We need the cross-frame in the middle of a drone's pod, 200 a year. It joins two floors and holds the shell's shape. Measure y from the centre plane and z from the ground.

- Shell inside: about 191 mm wide, z 149 to 345 in the middle; the lofted surface is supplied. A 20 mm wide joining strip runs along the keel, and water must drain aft past it.
- Both floors lie at z 207 to 210. Their tabs are 16 mm wide and 3 mm long: the front floor's at y ±24, the rear floor's at y ±56.
- A circuit-board carrier is glued to the aft face within y ±48, z 235 to 298.
- Leads up to 5 mm thick pass on each side at y 63 to 79, z 265 to 296. One thin lead passes at y 0, z 182.

At 4 g the front floor puts 110 N on its two tabs. The pod is damp at times.

The frame is flat and lightly loaded, so I laser-cut it from 3 mm birch plywood, as thick as the tabs are long. The 110 N bears on two tabs of 16 × 3 mm, about 1 MPa.

The two floors' tabs sit at different y, so each gets its own 16.2 × 3.2 mm slot and goes right through.

Side slots of 20 × 46 mm, centred at y ±71 and z 276, pass the leads. They leave about 11 mm of wood to the shell. A 90 × 32 mm window below the floors passes the thin lead, and a 110 × 30 mm one near the top saves weight. Between them the face stays whole for the board carrier.

A notch 22 mm wide at the keel clears the joining strip and lets water run aft. The outline stands 0.1 mm off the shell for glue.

Bare birch takes up water, most of all at its cut edges, and the keel notch gets wet. So the plywood must be a grade with weatherproof glue. After cutting, sand the char off the edges. Before the frame is glued in, seal its faces and the edges of the windows, the side slots and the keel notch with a thin coat of epoxy. Leave the tab slots and the outline bare: a coat would take up their 0.1 mm of room, and the glue seals them. Roughen the coat where the board carrier is glued on.

CAD program (OpenSCAD, mm):

```openscad
// Main bulkhead, drawn lying flat: x is the brief's y, y is its z above the ground, and z runs aft from the middle of the plywood.

$fn = 96;

BOND = 0.1;  // filled epoxy between a frame and a skin
PLY = 3;
SLOT = PLY + 0.2;
DRAFT = 1.5;  // on the formed shells
KEEL_STRIP_W = 20;
POD_WALL = 1.3;  // what is left of 2 mm sheet
FRAME_WALL = POD_WALL + BOND;
POD_NOSE = 40;
POD_END = 920;
THRUST_Z = 248;
// x, half width, bottom, top, power above, power below, widest line, lean
POD = [
    [0, 36, 211, 283, 2.1, 2.1, 243, 0],
    [85, 57, 190, 314, 2.55, 2.45, 251, 0.12],
    [160, 77, 170, 342, 2.65, 3.05, 269, 0.17],
    [250, 91, 154, 353, 2.55, 3.35, 290, 0.16],
    [330, 96, 149, 347, 2.5, 3.7, 309, 0.16],
    [395, 97, 148, 341, 2.65, 3.45, 320, 0.13],
    [445, 97, 148, 347, 3.6, 2.8, 318, 0.05],
    [500, 97, 148, 346, 3.85, 2.55, 312, 0.02],
    [590, 97, 150, 335, 3.8, 2.55, 308, 0.02],
    [685, 96, 156, 315, 3.15, 2.7, 303, 0.07],
    [770, 78, 171, 303, 3.05, 3.1, 286, 0.17],
    [850, 55, 193, 291, 2.65, 2.9, 269, 0.17],
    [POD_END - 10, 32, 216, 280, 2, 2, THRUST_Z, 0],
    [POD_END + 5, 27, 221, 275, 2, 2, THRUST_Z, 0],
];
MAIN_FRAME_X = 475;
FLOOR_Z = 210;
TAB = 16;
TAB_Y = [24, 56];
CABLE_SLOT = [71, 276, 20, 46];  // y, z, width and height

SPANS = 12;  // spline spans in each half of a section
FACETS = 24;  // facets in each span

// How many of the rising values are no more than at.
function bisect(values, at) = len([for (v = values) if (v <= at) 1]);

// Running totals, from 0.
function accumulate(v) =
    [for (i = 0, s = 0; i <= len(v); s = s + (i < len(v) ? v[i] : 0), i = i + 1) s];

function tail(row, first) = [for (i = [first:len(row) - 1]) row[i]];

// The point at t between a and b, on a cubic with slopes p and q.
function cubic(a, b, p, q, t) =
    (1 + 2 * t) * pow(1 - t, 2) * a + t * pow(1 - t, 2) * p
    + t * t * (3 - 2 * t) * b + t * t * (t - 1) * q;

// Rows at even steps, on curves that pass through the given ones and never overshoot them.
function even(rows, count, sizes) =
    let (
        n = len(rows),
        steps = [for (k = [0:n - 2])
            let (d = rows[k + 1] - rows[k])
            norm([d[0], max([for (i = sizes) abs(d[i])])])],
        rates = [for (k = [0:n - 2]) (rows[k + 1] - rows[k]) / steps[k]],
        slopes = [for (k = [0:n - 1])
            k == 0 ? rates[0] :
            k == n - 1 ? rates[n - 2] :
            [for (i = [0:len(rows[0]) - 1])
                let (p = rates[k - 1][i], q = rates[k][i])
                p * q > 0 ? 2 * p * q / (p + q) : 0]],
        run = accumulate(steps)
    )
    [for (i = [0:count - 1])
        let (
            s = i * run[n - 1] / (count - 1),
            k = min(bisect(run, s) - 1, n - 2),
            h = steps[k]
        )
        cubic(rows[k], rows[k + 1], h * slopes[k], h * slopes[k + 1], (s - run[k]) / h)];

// The row at a place between two of the given ones.
function between(rows, at) =
    let (
        k = min(max(bisect([for (r = rows) r[0]], at), 1), len(rows) - 1),
        t = (at - rows[k - 1][0]) / (rows[k][0] - rows[k - 1][0])
    )
    rows[k - 1] + t * (rows[k] - rows[k - 1]);

// Slopes of a smooth spline through the points; those at its ends stay as given.
function spline_ways(points, ways, rounds = 45) =
    rounds == 0 ? ways :
    spline_ways(points, [for (i = [0:SPANS])
        i == 0 || i == SPANS ? ways[i] :
        (3 * (points[i + 1] - points[i - 1]) - ways[i - 1] - ways[i + 1]) / 4], rounds - 1);

// Half of a section, from its +x side to its -x side; high is its height from the widest line, negative below it.
function half_oval(half, high, power, mid, lean, crown) =
    let (
        fine = [for (k = [0:400])
            let (
                t = k * 180 / 400,
                u = sign(cos(t)) * pow(abs(cos(t)), 2 / power),
                v = pow(sin(t), 2 / power)
            )
            [(half - lean * abs(high) * v) * u,
             mid + (high - sign(high) * crown * half * abs(u)) * v]],
        run = accumulate([for (i = [0:399]) norm(fine[i + 1] - fine[i])]),
        span = run[400] / SPANS,
        points = [for (k = [0:SPANS])
            k == 0 ? fine[0] :
            k == SPANS ? fine[400] :
            let (s = k * span, i = bisect(run, s) - 1)
            fine[i] + (fine[i + 1] - fine[i]) * (s - run[i]) / (run[i + 1] - run[i])],
        ways = spline_ways(points, [for (k = [0:SPANS])
            k == 0 ? [-lean, sign(high)] * span :
            k == SPANS ? [-lean, -sign(high)] * span :
            [0, 0]])
    )
    [for (k = [0:SPANS - 1], j = [0:FACETS - 1])
        cubic(points[k], points[k + 1], ways[k], ways[k + 1], j / FACETS),
     points[SPANS]];

// A section across x, of two superellipses that meet at the widest line. lean is the slope of its sides, crown that of its top and bottom.
module oval(half, z0, z1, above, below, mid, lean = 0, crown = 0) {
    upper = half_oval(half, z1 - mid, above, mid, lean, crown);
    lower = half_oval(half, z0 - mid, below, mid, lean, crown);
    polygon(concat(upper, [for (i = [len(lower) - 2:-1:1]) lower[i]]));
}

// A hull's rows with a domed nose, set in by a wall.
function hull_rows(rows, nose, wall, count) =
    let (
        first = rows[0],
        mid = first[6],
        dome = [for (f = [0.15, 0.3, 0.45, 0.6, 0.75, 0.88])
            concat([first[0] + nose * (1 - sqrt(1 - f * f)), first[1] * f,
                    mid + (first[2] - mid) * f, mid + (first[3] - mid) * f], tail(first, 4))],
        laid = even(concat(dome, tail(rows, 1)), count, [1, 2, 3])
    )
    [for (k = [0:count - 1])
        let (
            row = laid[k],
            a = laid[max(k - 1, 0)],
            b = laid[min(k + 1, count - 1)],
            slope = [for (w = [[1, 1], [2, -1], [3, 1]])
                (b[w[0]] - a[w[0]]) / (b[0] - a[0]) * w[1]],
            lean = min(slope[0], 3) * max(0, 1 - k / 4),
            aft = wall * lean / norm([1, lean]),
            step = [for (s = slope) wall * norm([1, min(s, 3)]) - aft * min(s, 3)]
        )
        concat([row[0] + aft, row[1] - step[0], row[2] + step[1], row[3] - step[2]], tail(row, 4))];

SLOPE = tan(DRAFT);

// Under a flat deck the inside is less full, so that the shoulders keep their wall.
function pod_rows(wall) =
    [for (r = hull_rows(POD, POD_NOSE, wall, 56))
        [r[0], r[1], r[2], r[3],
         r[4] * min(1, 1 - wall / (r[3] - r[6]) + wall / r[1]),
         r[5], r[6], r[7]]];

module rounded_rectangle(width, height, corner) {
    offset(r = corner)
        square([width - 2 * corner, height - 2 * corner], center = true);
}

// face_x: where along the pod its outline is taken, here the middle of its thickness. windows: [y, z, width, height, corner].
module bulkhead(face_x, tabs, windows) {
    row = between(pod_rows(FRAME_WALL), face_x);
    linear_extrude(height = PLY, center = true)
        difference() {
            oval(row[1], row[2], row[3], row[4], row[5], row[6], row[7], crown = SLOPE);

            // for the keel strip, and for water to run aft
            translate([0, row[2]])
                rounded_rectangle(KEEL_STRIP_W + 2, 8, 2);

            for (y = tabs, side = [-1, 1])
                translate([side * y, FLOOR_Z - PLY / 2])
                    square([TAB + 0.2, SLOT], center = true);

            for (w = windows)
                translate([w[0], w[1]])
                    rounded_rectangle(w[2], w[3], w[4]);
        }
}

slots = [for (side = [-1, 1])
    [side * CABLE_SLOT[0], CABLE_SLOT[1], CABLE_SLOT[2], CABLE_SLOT[3], 8]];

bulkhead(MAIN_FRAME_X, TAB_Y, concat([[0, 182, 90, 32, 15], [0, 319, 110, 30, 12]], slots));
```
